To service the display and camera in a robot's head, a fitter takes off the back of the head and nothing else. That back closes against a front shell on a plane through the neck's axis, where the styled egg is 204 mm wide, rising 122 above and falling 132 below the head's middle, and it rounds off to a close 106 behind the plane. On each side M3 threads face outward, square to the surface, 13 behind the plane and 18 above and below the middle; a 24 mm upright shaft on the neck's axis comes in from below. With one per robot, 120 a year are wanted.

This is a plain bowl, 106 mm deep behind an opening of 204 x 254 mm. It narrows all the way to its back, so it draws off a simple tool, and vacuum-formed ABS with a nominal 2.5 mm wall is enough for a cover that carries nothing.

Four 3.4 mm holes, two on each side, take M3 screws from outside. They sit 13 mm behind the edge, where the wall is still nearly parallel to the head's side, and hold the edge close to its seam. Taking out those four frees the bowl to the rear.

The lower edge has a notch 15 mm deep for the shaft, 3 mm clear of it. The edge is trimmed 0.25 mm back from the dividing plane, to leave half of a 0.5 mm seam. The shell is drilled before painting.

CAD program (build123d, mm):

```python
"""Rear head shell."""

import math
from bisect import bisect
from functools import cache
from itertools import accumulate
from build123d import *

CUT = Mode.SUBTRACT
CLEAR = {3: 3.4, 4: 4.5, 5: 5.5, 6: 6.6, 8: 9}  # clearance holes; a hole at a screw's own diameter is tapped
SIDE_SEAM = 0.5
STEM_D = 24
HEAD_WALL = 2.5
FACE_Y = 64
HEAD_FULL = 2.4
HEAD = ((-106, 12, 13, 15, 0, 10), (-102, 30, 32, 37, 0, 22), (-92, 53, 55, 66, 1, 36), (-75, 75, 79, 96, 4, 48), (-50, 92, 98, 119, 9, 56), (-25, 100, 107, 129, 11, 60),
        (0, 102, 110, 132, 12, 60), (20, 100.5, 108, 131, 13, 58), (40, 96, 103, 127, 15, 52), (55, 89.5, 95, 119, 18, 45), (64, 84, 88, 111, 19, 40), (70, 79, 82, 104, 19, 36))
HEAD_SCREW_Y, HEAD_SCREW_V = 13, (-18, 18)


def curve(points):
    """400 points on the natural spline through these, whose first three numbers set the spacing."""
    steps = [math.dist(a[:3], b[:3]) for a, b in zip(points, points[1:])]
    bends = [[0] * len(points[0]) for _ in points]
    for _ in range(30):
        for k in range(1, len(points) - 1):
            p, q = steps[k - 1:k + 1]
            bends[k] = [(6 * ((c - b) / q - (b - a) / p) - p * u - q * v) / (2 * (p + q)) for a, b, c, u, v in zip(*points[k - 1:k + 2], bends[k - 1], bends[k + 1])]
    run, out = [0, *accumulate(steps)], []
    for i in range(400):
        k = min(bisect(run, s := run[-1] * i / 399), len(steps)) - 1
        t = (s - run[k]) / steps[k]
        out.append([a + (b - a) * t - t * (1 - t) * steps[k] ** 2 * ((2 - t) * u + (1 + t) * v) / 6 for a, b, u, v in zip(points[k], points[k + 1], bends[k], bends[k + 1])])
    return out


rows_of = cache(curve)


def read(line, value, column):
    """The point of a line at which that column has the value."""
    k = min(max(bisect([p[column] for p in line], value), 1), len(line) - 1)
    t = (value - line[k - 1][column]) / (line[k][column] - line[k - 1][column])
    return [a + (b - a) * t for a, b in zip(line[k - 1], line[k])]


def oval(turn, along, a, b, full, x=0, y=0):
    """A point of an oval section; full is 2 for an ellipse, and more for a squarer one."""
    c, s = math.cos(turn), math.sin(turn)
    r = (abs(c) ** full + abs(s) ** full) ** (1 / full)
    return x + a * c / r, y + b * s / r, along


def egg(turn, along, a, up, down, crest=0, crest_half=1):
    """A point of the head's section: an egg with a crest on its crown."""
    x, y, _ = oval(turn, along, a, up if math.sin(turn) > 0 else down, HEAD_FULL)
    return x, y + (crest * (1 - abs(x / crest_half) ** 2.6) ** 2.4 if y > 0 and abs(x) < crest_half else 0), along


@cache
def meridian(rows, section, turn, depth):
    """A line along the body, depth under its surface."""
    fine = rows_of(rows)
    line, out = [section(turn, *r) for r in fine], []
    for k, (p, r) in enumerate(zip(line, fine)):
        u = [b - a for a, b in zip(section(turn - 0.001, *r), section(turn + 0.001, *r))]
        v = [b - a for a, b in zip(line[max(k - 1, 0)], line[min(k + 1, len(line) - 1)])]
        normal = [u[i - 2] * v[i - 1] - u[i - 1] * v[i - 2] for i in range(3)]
        out.append([c - depth * n / math.hypot(*normal) for c, n in zip(p, normal)])
    return out


@cache
def sculpt(rows, start, end, depth=0, section=oval, half=False, past=0, sections=20, spans=32):
    """A smooth solid along z, depth under the surface that the rows give. half: only what lies at +y."""
    turns = [k * math.tau / spans for k in range(spans // 2 + 1 if half else spans)]
    lines = [meridian(rows, section, t, depth) for t in turns]
    run = [0, *accumulate(math.dist(a, b) for a, b in zip(lines[0], lines[0][1:]))]
    scale = [(s, p[2]) for s, p in zip(run, lines[0])]
    first, last = read(scale, start, 1)[0], read(scale, end, 1)[0]
    wires = []
    for i in range(sections):
        level = read(scale, first + (last - first) * i / (sections - 1), 0)[1]
        points = [Vector(*read(line, level, 2)) for line in lines]
        if half:
            step = Vector(0, points[1].Y, 0)
            edges = [Edge.make_spline(points, [step, -step], parameters=list(range(len(points))), scale=False)]
            back = [points[-1], *(p - Vector(0, past, 0) for p in (points[-1], points[0]) if past), points[0]]
            wires.append(Wire(edges + [Edge.make_line(a, b) for a, b in zip(back, back[1:])]))
        else:
            points = points[-spans // 4:] + points[:-spans // 4]
            wires.append(Wire([Edge.make_spline(points, periodic=True, parameters=list(range(spans + 1)))]))
    return Solid.make_loft(wires)


def on_surface(rows, section, along, column, value, turns, depth=0):
    """The point of a surface between two turns at which a column has the value, and the outward normal there."""
    def point(turn, under):
        return Vector(*read(meridian(rows, section, turn, under), along, 2))
    low, high = turns
    row = read(rows_of(rows), along, 0)
    for _ in range(30):
        middle = (low + high) / 2
        low, high = (middle, high) if section(middle, *row)[column] < value else (low, middle)
    across = point(low + 0.01, 0) - point(low - 0.01, 0)
    up = Vector(*section(low, *read(rows_of(rows), along + 1, 0))) - Vector(*section(low, *read(rows_of(rows), along - 1, 0)))
    return point(low, depth), across.cross(up).normalized()


def facing(origin, normal, across=None):
    """A place whose z is the normal and whose x is level."""
    return Location(Plane(origin, across or Vector(0, 0, 1).cross(Vector(normal)), normal))


def bores(places, d, low, high):
    """Cylinders to cut or add, from low to high along the z of each place."""
    return [Solid.make_cylinder(d / 2, high - low, Plane(place * Pos(0, 0, low))) for place in places]


FACE = Rot(90, 0, 0)  # the head's sections: across, up, ahead


def both_sides(place):
    """A place on the +x side, and the one that mirrors it."""
    point, way, across = place.position, Plane(place).z_dir, Plane(place).x_dir
    return [place, facing((-point.X, point.Y, point.Z), (-way.X, way.Y, way.Z), (across.X, -across.Y, -across.Z))]


@cache
def head_screws():
    spots = []
    for v in HEAD_SCREW_V:
        point, normal = on_surface(HEAD, egg, -HEAD_SCREW_Y, 1, v, (-1, 1))
        spots.append(facing((point.X, -point.Z, point.Y), (normal.X, -normal.Z, normal.Y)))
    return spots


def head_body(side, depth=0, past=0):
    start, end = (-past, FACE_Y - depth) if side < 0 else (HEAD[0][0] + depth, past)
    return FACE * sculpt(HEAD, start, end, depth, egg, sections=10 if side < 0 else 18, spans=72)


CHIN_NOTCH = (0, -138, 38, STEM_D / 2 + 3)


def notches(*which):
    return [cut for x, z, d, depth in which for cut in bores([Pos(x, 0, z) * FACE], d, -depth, depth)]


def side_seam(side, gap=SIDE_SEAM):
    """Trims a shell's rim back from the middle plane; side is -1 for a front shell."""
    split(bisect_by=Plane((0, side * gap / 2, 0), z_dir=(0, side, 0)))


with BuildPart() as shell:
    add(head_body(1))
    add(head_body(1, HEAD_WALL, 1), mode=CUT)
    side_seam(1)
    add(bores([p for screw in head_screws() for p in both_sides(screw)], CLEAR[3], -8, 8) + notches(CHIN_NOTCH), mode=CUT)

result = shell.part
```
